In an air-operated acid valve, this ring clamps the diaphragm's rim, backs the lifted diaphragm and carries the actuator. Heights are from the rim's top, 55 mm across.

- **Rim:** solid outside 51 mm, rubber inside. The rubber needs extra pressure over the neck's inner sealing land, at 44 to 47 mm; its middle rises to 3 mm when open.
- **Neck:** bore 55.2 mm, then 59 mm from 9.8 to 15.8 mm, sealed by a 55 × 2 O-ring. Eight 4.4 mm keyways on a 54.2 mm circle, from −1 to 9.8 mm. Keep 1 mm for retightening.
- **Union nut, M68 × 2:** its ledge, bore 58.6 mm, presses at 20.8 mm with 2,000 N and 10 N m friction.
- **Housing, PVDF:** underside at 25.8 mm; 52 mm stub, 8 mm long, joined for good; pulls 1,050 N.
- **Compressor:** 24 mm pad; eight 4.3 mm fingers, midway between keyways, reach 21.6 mm radius and rise to 14.8 mm.
- **Leaks:** must show outside.
- **Surroundings:** acid fumes, 60 °C.
- **Quantity:** 6,000 a year.

One ring takes the nut's force to the rim and holds the housing. PVDF resists the fumes and can be spin-welded to the PVDF stub; 6,000 a year suits moulding. A bore of the stub's own 52 mm would leave nothing to melt, so it is moulded 0.5 mm smaller across, at 51.5 mm, with the stub's taper.

The 65 mm flange is 4 mm thick and sees 2,000 / (π × 58.8 × 4) = 2.7 MPa in shear. Flange and step stay 1 mm clear of the neck, so the nut always loads the rim. A 0.3 mm ridge presses the rubber harder over the inner land.

Eight keys take the friction, 10 / 0.0271 / 8 = 46 N each, so the diaphragm is not twisted. Eight slots, 4.8 to 5.1 mm wide, give the fingers at least 0.25 mm a side. The ribs between them back the open diaphragm; their underside rises 3.5 mm inwards, since a flat one would pinch the lifted rubber. Pockets from above avoid thick lumps.

The O-ring groove is 55.8 mm across, which squeezes the 2 mm cord to 1.6 mm. It is turned after moulding, so no parting line crosses it. A 2 mm hole above it lets leaks out. It opens at the stub's end, where melt from the weld can close it, so it is cleared after welding with a hooked 1 mm wire, up the finger slot below it, before the compressor goes in.

The part in build123d (millimetres):

```python
"""Guide piece. Heights named _Z or _TOP count from the valve's foot, where the diaphragm rim's top is at 43.2."""

from math import radians, tan
from build123d import *

DRAFT, BORE_DRAFT = 1, 0.5
PLAY = 0.1  # a side: the play of slip fits, and the draft of short walls
NECK_TOP = 59
SEAT_Z, RIM_D = 40, 55
MOAT_R = 24.5
DISH_R = 22
SOCKET_D = 59
SOCKET_Z = 53
KEY_D = 4
KEY_R = 27.1
KEY_LEAD = 0.7
WEB_T = 0.7
CUSHION_T = 3
RIM_SQUEEZE = 0.5
FINGERS = 8
FINGER_W = 4.5
PAD_R = 12
FLANGE_D, FLANGE_T, GUIDE_COLLAR_D, SLOTS_TOP, RIDGE_H, VAULT_H = 65, 4, 58, 59, 0.3, 3.5
TAKE_UP = 1  # under the flange, so that the union nut loads the diaphragm's rim and can be retightened
NECK_GROOVE_D, NECK_GROOVE_W, NECK_GROOVE_Z = 55.8, 2.5, 55.3  # for an O-ring 55 x 2
LEAK_D, LEAK_Z = 2, 60.5
HOUSING_Z = 69
STUB_D = 52
WELD_BORE_D = STUB_D - 0.5  # as moulded; the spin weld melts the overlap
CLAMP_H = WEB_T + CUSHION_T - RIM_SQUEEZE
FLANGE_Z = NECK_TOP + TAKE_UP
ON_BASE = (Align.CENTER, Align.CENTER, Align.MIN)


def lean(height, angle=DRAFT):
    return height * tan(radians(angle))


def down_from(z):
    return Plane((0, 0, z), (1, 0, 0), (0, 0, -1))


def outline(*points):
    """A closed figure in the XZ plane; a third number rounds that corner."""
    with BuildSketch(Plane.XZ) as sketch:
        Polygon(*[point[:2] for point in points], align=None)
        for x, z, radius in (point for point in points if len(point) == 3):
            fillet(sketch.vertices().sort_by_distance((x, z))[0], radius)
    return sketch.sketch


def guide_moulding():
    """Clamps the diaphragm's rim, backs the open diaphragm and guides the compressor; z = 0 is under the flange."""
    face, step, slots, top = (z - FLANGE_Z for z in (SEAT_Z + CLAMP_H, SOCKET_Z + TAKE_UP, SLOTS_TOP, HOUSING_Z))
    rim, socket, flange, collar, inner = RIM_D / 2, SOCKET_D / 2 - 2 * PLAY, FLANGE_D / 2, GUIDE_COLLAR_D / 2, PAD_R + 0.5
    ridge = ((DISH_R + 0.4, face - RIDGE_H), (MOAT_R - 1, face - RIDGE_H), (MOAT_R - 0.5, face))  # opposite the inner land
    with BuildPart() as key:
        Cone(KEY_D / 2 - PLAY, KEY_D / 2, step - face, align=ON_BASE, rotation=(0, 0, 180))
        chamfer(key.edges().sort_by(Axis.Z)[0], KEY_LEAD)
    with BuildPart() as guide:
        revolve(outline((inner, face + VAULT_H, 1), (DISH_R - 1.5, face + 0.6), *ridge, (rim - PLAY, face), (rim, step), (socket, step),
                        (socket + PLAY, 0), (flange, 0), (flange - PLAY, FLANGE_T), (collar, FLANGE_T), (collar - PLAY, top),
                        (WELD_BORE_D / 2, top, 1.5), (WELD_BORE_D / 2 - lean(top - slots), slots), (inner + lean(slots - face), slots)))
        # Keys that set the fingers' direction in the neck, and bear the union nut's friction
        with Locations((0, 0, face)), PolarLocations(KEY_R, FINGERS, 180 / FINGERS):
            add(key)
        # Slots for the fingers, and cores in the wedges between them
        with BuildSketch(down_from(slots)):
            with PolarLocations(DISH_R, FINGERS):
                Rectangle(DISH_R - PAD_R + 1, FINGER_W + 0.6, align=(Align.MAX, Align.CENTER))
        extrude(amount=slots - face + RIDGE_H, taper=BORE_DRAFT, mode=Mode.SUBTRACT)
        with BuildSketch(down_from(slots)):
            with PolarLocations(DISH_R - 1.5, FINGERS, 180 / FINGERS):
                Trapezoid(10.5, 9, 90 - 180 / FINGERS, rotation=90)
            with PolarLocations(DISH_R + 1, FINGERS):
                Rectangle(4, FINGER_W)
        extrude(amount=slots - face - 4, taper=DRAFT, mode=Mode.SUBTRACT)
        # Leak hole, and its groove out under the union nut
        with BuildSketch(down_from(top)):
            with Locations((0, -flange)):
                Rectangle(2 * LEAK_D, 2 * (flange - collar + 0.8))
        extrude(amount=top - slots, taper=DRAFT, mode=Mode.SUBTRACT)
        with Locations((0, rim, LEAK_Z - FLANGE_Z)):
            Cylinder(LEAK_D / 2, 2 * (rim - DISH_R), rotation=(90, 0, 0), mode=Mode.SUBTRACT)
    return guide.part


with BuildPart() as guide:
    add(guide_moulding())
    with BuildSketch(Plane.XY.offset(NECK_GROOVE_Z - FLANGE_Z)):
        Circle(SOCKET_D / 2)
        Circle(NECK_GROOVE_D / 2, mode=Mode.SUBTRACT)
    extrude(amount=NECK_GROOVE_W, mode=Mode.SUBTRACT)

result = guide.part
```
